This part turns on a robot arm's base and holds the shoulder drive. Datum: the crossing of base axis z (up) and shoulder axis y.

Below is a 100 mm plate, top at z −92, with four M8 threads at x ±38, y 5 and −19, and a 5 mm dowel at (0, −41). The fixed collar ends at z −98. The drive enters from −y: 115 mm flange, front face at y 40, 90 mm pilot, twelve M4 on 102 mm, and on the same circle a 4 mm dowel at x −51, z 0, which stands 4 mm out of the front face. A seal sleeve, 137.05 bore, 7 long, seats at y 18. The upper arm's hub, radius 79, starts at y 19.5; before that its saddle sweeps at radius 81, ±86° from upright, spanning 43° each side. A cover snaps into a 150 mm bore at y −70; its four barbs, 0.7 mm proud of the bore, catch 7.6 mm in. Cable plugs rise along z. Peak torque is 167 N m about either axis. Oil mist, water jets; 100 yearly.

A drum on a neck, hollow and with seats on several sides, suits a sand casting in A356-T6 with 4 mm walls, milled where it mates.

The drum is 158 mm in diameter, 2 mm inside the saddle's sweep. At full swing the saddle leaves 51° each side of straight down, or 81 × sin 51° = 63 mm, so the neck gets a radius of 59. A 7 mm bulkhead takes the drive's screws from the output side.

The M8 heads lie inside the neck on an 8 mm floor. Four 14 mm holes in the drum's roof let the 13 mm heads and the driver through. Two PA12 plugs, each over two holes, then shut them against the jets; they are bonded in from inside with sealant before the drive enters. At 167 N m about y, each bolt on the lifting side sees 167 / 0.076 / 2 = 1.1 kN, little for an M8.

Base torque bends the corner where the neck meets the cut drum. Two cast knees inside stiffen it and an elliptical relief softens the corner. A register 3 mm deep centres the part on its plate, with an O-ring groove in its face.

The model, in build123d:

```python
"""Turret."""

import functools
import math
from types import SimpleNamespace as Sizes
from build123d import *

SHOULDER_Z = 300  # shoulder axis above the foot of the robot's base, from which TURRET_FOOT and J1_OUTPUT_Z count too
WALL = 4  # cast walls
SADDLE_GAP = 2
NECK_BLEND = 4
COLLAR_R = 59
TURRET_FOOT = 205
LARGE_HUB = Sizes(r=79, end=70, bevel=10, face_r=67.5, flat_r=64, disc_r=62, disc_t=2.5, dish=1.5,
                  output=52, web=6, pad_r=46, spigot_r=70, seal_w=5, window=18, window_at=48, port=(39, 52))
SHOULDER_SEAM = 18
RELIEF, RELIEF_AT, RELIEF_UNDER = (7, 14), 58, 0.3  # ellipses ease the corners where the saddles of upper arm and turret meet their drums
SLEEVE_T = 1.5
CATCH_AT = 7.5
CATCH_W = 3
CATCH_DEPTH = 1
CAP_LEAD = (2.5, 0.9)
LARGE = Sizes(
    ratio=120, flange_d=115, flange_t=9, pcd=102, n=12, m=4, screw=25, body_d=90, depth=27.5,  # reducer
    out_z=21, out_d=76, out_pcd=57, out_n=16, out_pin_r=32, out_screw=12, input_d=35, input_bore=29, input_end=-33.5, pilot_d=40,
    motor_d=85, stack=13, stack_z=-34.5, coil=5.5, gap_d=63, rotor_bore=51, rim=2.2, magnet_over=2, lead_d=6,  # motor
    case_d=96, case_flange=10, floor=-54, wall_z=-54, case_end=-64, boss_d=96, bulkhead=7,  # motor housing
    bearing=(50, 65, 7), washer=(56.4, 64.6, 0.7, 2), shaft_bore=42.03, collar_d=60, flat=1.5,
    brake_d=86, brake_l=12, disc_d=68, brake_pcd=76, brake_m=3, brake_screw=25,
    ring_d=(56, 38), ring_bore=46, ring_t=4, ring_over=1, ring_clear=1.5, reader_d=84,  # encoder
    tube=(27, 25, 21), pilot_rise=4.5, flange_pin=(-5, 18), standoff=15, post_pcd=78, board_z=-91, board_d=100, harness=6, plug_l=12)
SLIP = 0.03
LEAD_IN = 0.5
PIN_ANGLE = 90
LARGE.plugs = Sizes(outer=(31, 0, 0), outer_signal=(35, 15.5, 0), inner_signal=(-23, 4.5, 0), wrist=(36, -12, 0),
                    motor=(0, 38, 90), brake=(0, -47.5, 270), encoder=(-33.5, -33.5, 225))
J1_OUTPUT_Z, J1_SEAL = 195, (100, 112, 5)
PLATE_T = 13
TURRET_FLOOR = 8
TURRET_BORE = 50
TURRET_PLAY = 0.1
SPOT_FACE = 1.6
TURRET_SCREW_X = 38
TURRET_SCREW_Y = (5, -19)
TURRET_DOWEL = (0, -41)
KNEE = Sizes(x=47, long=20, top=-25, r=67)  # cast inside the turret, where its neck takes the base drive's torque from the drum
ACCESS_D = 14
FACE_RING = 82
FACE_GROOVE = 2
TURRET_RING = 96
CLEAR = {2: 2.4, 3: 3.4, 4: 4.5, 5: 5.5, 8: 9}  # clearance holes
DOWEL_D = 5
DOWEL_L = 12
DOWEL_SLOT = 1
GASKET_GAP = 1.2
UP = (Align.CENTER, Align.CENTER, Align.MIN)
FAR = 120  # beyond any drum's end
ALONG_Y = Plane(origin=(0, 0, 0), x_dir=(0, 0, -1), z_dir=(0, 1, 0))  # z toward the shoulder drive's output
AGAINST_Y = Plane(origin=(0, 0, 0), x_dir=(0, 0, 1), z_dir=(0, -1, 0))  # z the other way
DOWN = Plane(origin=(0, 0, 0), x_dir=(1, 0, 0), z_dir=(0, 0, -1))
LARGE_SEAT = LARGE_HUB.output - LARGE.out_z


def polar(r, angle):
    return r * math.cos(math.radians(angle)), r * math.sin(math.radians(angle))


def circle_of(pcd, angles):
    """Places on a bolt circle: at the given angles, or so many, half a pitch off the x axis."""
    if isinstance(angles, int):
        angles = [(k + 0.5) * 360 / angles for k in range(angles)]
    return [polar(pcd / 2, a) for a in angles]


def outline(points):
    """Corners (r, z); a third number chamfers that corner."""
    out = []
    for before, (r, z, *c), after in zip(points[-1:] + points, points, points[1:] + points[:1]):
        for other in (before, after) if c else ():
            step = c[0] / math.dist((r, z), other[:2])
            out.append((r + (other[0] - r) * step, z + (other[1] - z) * step))
        out += [] if c else [(r, z)]
    return out


def half_section(points, at):
    with BuildSketch(Plane(at.origin, at.x_dir, -at.y_dir)) as section:
        Polygon(*outline(points), align=None)
    return section.sketch


def turn(points, at=Plane.XY, mode=Mode.ADD):
    """Revolves a half section about the z axis of a plane."""
    return revolve(half_section(points, at), Axis(at.origin, at.z_dir), mode=mode)


def rods(d, z0, z1, spots=((0, 0),), at=Plane.XY, mode=Mode.ADD):
    with Locations(*[at.location * Pos(x, y, min(z0, z1)) for x, y in spots]):
        return Cylinder(d / 2, abs(z1 - z0), align=UP, mode=mode)


def holes(d, z0, z1, spots=((0, 0),), at=Plane.XY):
    return rods(d, z0, z1, spots, at, Mode.SUBTRACT)


def block(x, y, z, at=Plane.XY, mode=Mode.ADD):
    """A box between two x, two y and two z."""
    with Locations(at.location * Pos(sum(x) / 2, sum(y) / 2, sum(z) / 2)):
        return Box(*(abs(b - a) for a, b in (x, y, z)), mode=mode)


def on_round(edges, at, r):
    """Those edges that wind over the cylinder of radius r about a plane's z axis."""
    radial = lambda e, t: math.hypot(*tuple(at.to_local_coords(e @ t))[:2])
    return [e for e in edges if e.geom_type not in (GeomType.CIRCLE, GeomType.LINE) and all(abs(radial(e, t) - r) < 0.01 for t in (0, 0.5, 1))]


def saddle_cut(hub, seam, at, way):
    """Room for the other link's part of the drum, which lies beyond (way 1) or before (-1) the seam."""
    holes(2 * (hub.r + SADDLE_GAP), seam, way * FAR, at=at)


def saddle_relief(face, at, grow=0):
    """Eases the corners between a seam face and a saddle that lies before it and points along the plane's -x."""
    with BuildPart() as relief:
        with BuildSketch(Plane(at.origin - at.x_dir * RELIEF_AT, at.z_dir, at.y_dir)), Locations((face + RELIEF_UNDER - RELIEF[0], 0)):
            Ellipse(RELIEF[0] + grow, RELIEF[1] + grow)
        extrude(amount=FAR, both=True)
        holes(2 * LARGE_HUB.spigot_r + WALL, -FAR, FAR, at=at)  # spares the seal's spigot
    add(relief.part, mode=Mode.SUBTRACT)


def lead_in(d, mouth, at=Plane.XY, way=1):
    """Chamfers the mouth of a bore that opens toward way."""
    turn([(d / 2 - 1, mouth), (d / 2 + LEAD_IN, mouth), (d / 2 - 1, mouth - way * (1 + LEAD_IN))], at, Mode.SUBTRACT)


def cap_seat(hub, at, way):
    """Lead-in and catch groove for the cover, at the drum's end way."""
    r, end = hub.r - WALL, hub.end
    lead, near, far = end - CAP_LEAD[0], end - CATCH_AT, end - CATCH_AT - CATCH_W
    turn([(r - 1, way * end), (r + CAP_LEAD[1], way * end), (r, way * lead), (r - 1, way * lead)], at, Mode.SUBTRACT)
    turn([(r - 1, way * near), (r + CATCH_DEPTH, way * near), (r + CATCH_DEPTH, way * far), (r - 1, way * far)], at, Mode.SUBTRACT)


def spigot_end(hub, seam):
    return seam + hub.seal_w + 2


def spigot(hub, seam, at):
    """Carries the sleeve that the seal runs on."""
    r, top = hub.spigot_r - SLEEVE_T, spigot_end(hub, seam)
    turn([(0, seam), (r, seam), (r, top, LEAD_IN), (0, top)], at)


def large_drive_hub(seam, at):
    """Boss and bulkhead for a large drive, which comes in from the drum's open end, and the room for it."""
    hub, d = LARGE_HUB, LARGE
    seat, pocket, inner = LARGE_SEAT + d.flange_t, d.flange_d / 2 + 1.5, hub.r - WALL
    spigot(hub, seam, at)
    rods(2 * (pocket + WALL), seam, seat + d.bulkhead, at=at)
    turn([(0, -hub.end), (inner, -hub.end), (inner, seam - 5), (pocket + 6, seam - 5), (pocket, seam + 1), (pocket, seat),
          (d.body_d / 2 + SLIP / 2, seat, LEAD_IN), (d.body_d / 2 + SLIP / 2, FAR), (0, FAR)], at, Mode.SUBTRACT)


def flange_pin(d):
    return polar(d.pcd / 2, PIN_ANGLE)


def pin_slot(d, z0, z1, spot, at=Plane.XY):
    """Takes a dowel that only clocks a piece, which a pilot centres: close across, and free toward the axis."""
    with BuildSketch(at.offset(z0)) as slot, Locations(spot):
        SlotCenterToCenter(DOWEL_SLOT, d + SLIP, rotation=math.degrees(math.atan2(spot[1], spot[0])))
    extrude(slot.sketch, amount=z1 - z0, dir=at.z_dir, mode=Mode.SUBTRACT)


def large_mount_holes(at, seat):
    face = seat + LARGE.flange_t
    holes(CLEAR[LARGE.m], face, face + LARGE.bulkhead, circle_of(LARGE.pcd, LARGE.n), at)
    pin_slot(LARGE.m, face, face + LARGE.bulkhead, flange_pin(LARGE), at)


def face_groove(at, face, bore=FACE_RING):
    r = bore / 2
    turn([(r, face), (r + FACE_GROOVE, face), (r + FACE_GROOVE, face - GASKET_GAP), (r, face - GASKET_GAP)], at, Mode.SUBTRACT)


TURRET_WEB = J1_OUTPUT_Z + PLATE_T - SHOULDER_Z
TURRET_SCREWS = [(x, y) for x in (TURRET_SCREW_X, -TURRET_SCREW_X) for y in TURRET_SCREW_Y]


@functools.cache
def turret_casting():
    hub, foot, floor = LARGE_HUB, TURRET_FOOT - SHOULDER_Z, TURRET_WEB + TURRET_FLOOR + SPOT_FACE
    register = J1_SEAL[0] / 2 + TURRET_PLAY / 2
    with BuildPart() as room:
        rods(2 * (COLLAR_R - WALL), floor, 0)
        turn([(0, foot), (register, foot), (register, TURRET_WEB), (TURRET_BORE / 2, TURRET_WEB), (TURRET_BORE / 2 - 1, floor), (0, floor)])
        holes(2 * (hub.r + SADDLE_GAP + WALL), SHOULDER_SEAM - 5, FAR, at=ALONG_Y)
        saddle_relief(-SHOULDER_SEAM, AGAINST_Y, WALL)
    with BuildPart() as knees:
        rods(2 * COLLAR_R - WALL, foot + WALL, 0)
        rods(2 * hub.r - WALL, -hub.end, hub.end, at=ALONG_Y)
        block((-FAR, FAR), (SHOULDER_SEAM - KNEE.long, SHOULDER_SEAM + KNEE.long), (floor - 1, KNEE.top), mode=Mode.INTERSECT)
        block((-KNEE.x, KNEE.x), (-FAR, FAR), (-FAR, 0), mode=Mode.SUBTRACT)
        holes(2 * KNEE.r, -FAR, FAR, at=ALONG_Y)
        holes(2 * (hub.r + SADDLE_GAP + 1), SHOULDER_SEAM - 1, FAR, at=ALONG_Y)
    with BuildPart() as turret:
        rods(2 * COLLAR_R, foot, 0, at=Plane.XY.rotated((0, 0, 90)))
        rods(2 * hub.r, -hub.end, hub.end, at=AGAINST_Y)
        fillet(on_round(turret.edges(), ALONG_Y, hub.r), NECK_BLEND)
        saddle_cut(hub, SHOULDER_SEAM, ALONG_Y, 1)
        large_drive_hub(SHOULDER_SEAM, ALONG_Y)
        add(room.part, mode=Mode.SUBTRACT)
        add(knees.part)
        saddle_relief(-SHOULDER_SEAM, AGAINST_Y)
    return turret.part


with BuildPart() as turret:
    add(turret_casting())
    lead_in(J1_SEAL[0] + TURRET_PLAY, TURRET_FOOT - SHOULDER_Z, way=-1)
    face_groove(DOWN, -TURRET_WEB, TURRET_RING)
    cap_seat(LARGE_HUB, ALONG_Y, -1)
    large_mount_holes(ALONG_Y, LARGE_SEAT)
    holes(CLEAR[8], TURRET_WEB, 0, TURRET_SCREWS)
    holes(ACCESS_D, TURRET_WEB + TURRET_FLOOR, LARGE_HUB.r, TURRET_SCREWS)  # through the roof, and on to face the screws' seats
    pin_slot(DOWEL_D, TURRET_WEB, TURRET_WEB + DOWEL_L / 2 + 1, TURRET_DOWEL)

result = turret.part
```
